Height clamp for a telescopic table leg. When it is tight, the inner tube must not slip in the outer channel; when slack, the table top can be raised or lowered.

- The outer leg is an upright channel with an open side. Its opening is 47 mm wide between two flat lips, each 10 mm wide and 2 mm thick.
- Behind the lips lies the wall of the inner tube, backed by a threaded plate.
- Two M8 screws pass through the opening side by side, 16 mm either side of its middle. They can be tightened to 8 kN each.
- Vertical load on the worse leg: 930 N.
- The faces are painted, so count on a friction of 0.1.
- Dry indoor use; set with a hand key.
- Quantity: 2,000 a year, two per table.

The part bridges the opening and presses on both lips, so a flat plate is enough. Each lip is gripped on two faces, by this plate and by the inner tube. Two screws therefore hold 2 x 8 kN x 0.1 x 2 = 3.2 kN, against 930 N.

Bending sets the thickness. From screw to the middle of the lip contact is 11.25 mm, so the moment is 8 kN x 11.25 mm = 90 N m. The plate is 64 mm high, or 55 mm beside a 9 mm hole. At 8 mm thick that gives 153 MPa, safe in S235. At 6 mm it would be 273 MPa, and the plate would stay bent.

The width of 62 mm covers 7.5 mm of each lip and stays off the channel's bends. The plate is laser-cut, with its corners rounded to 5 mm, then tumbled to remove the burr and powder coated.

CAD program (build123d, mm):

```python
"""Leg clamp. Lies on the leg's lips, and pinches them against the inner leg."""

from build123d import *

UP = (0, 0, 1)
ON = (Align.CENTER, Align.CENTER, Align.MIN)
CUT = Mode.SUBTRACT
CLEAR = {2.5: 2.9, 3: 3.4, 4: 4.5, 5: 5.5, 6: 6.6, 8: 9}  # clearance holes


def row(count, pitch, middle=0):
    return [middle + (k - (count - 1) / 2) * pitch for k in range(count)]


CLAMP_W = 62
CLAMP_H = 64
CLAMP_T = 8
CLAMP_SCREWS = row(2, 32)


def aim(at, z, x=None):
    """A place at a point, with its z along a direction."""
    return Location(Plane(origin=at, z_dir=z, x_dir=x))


def holes(points, way, d, depth):
    """Flat-ended holes from each point along a direction."""
    with Locations(*[aim(p, way) for p in points]):
        Cylinder(d / 2, depth, align=ON, mode=CUT)


d = CLEAR[8]

with BuildPart() as plate:
    with BuildSketch():
        RectangleRounded(CLAMP_W, CLAMP_H, 5)
    extrude(amount=CLAMP_T)
    holes([(x, 0, 0) for x in CLAMP_SCREWS], UP, d, CLAMP_T)

result = plate.part
```
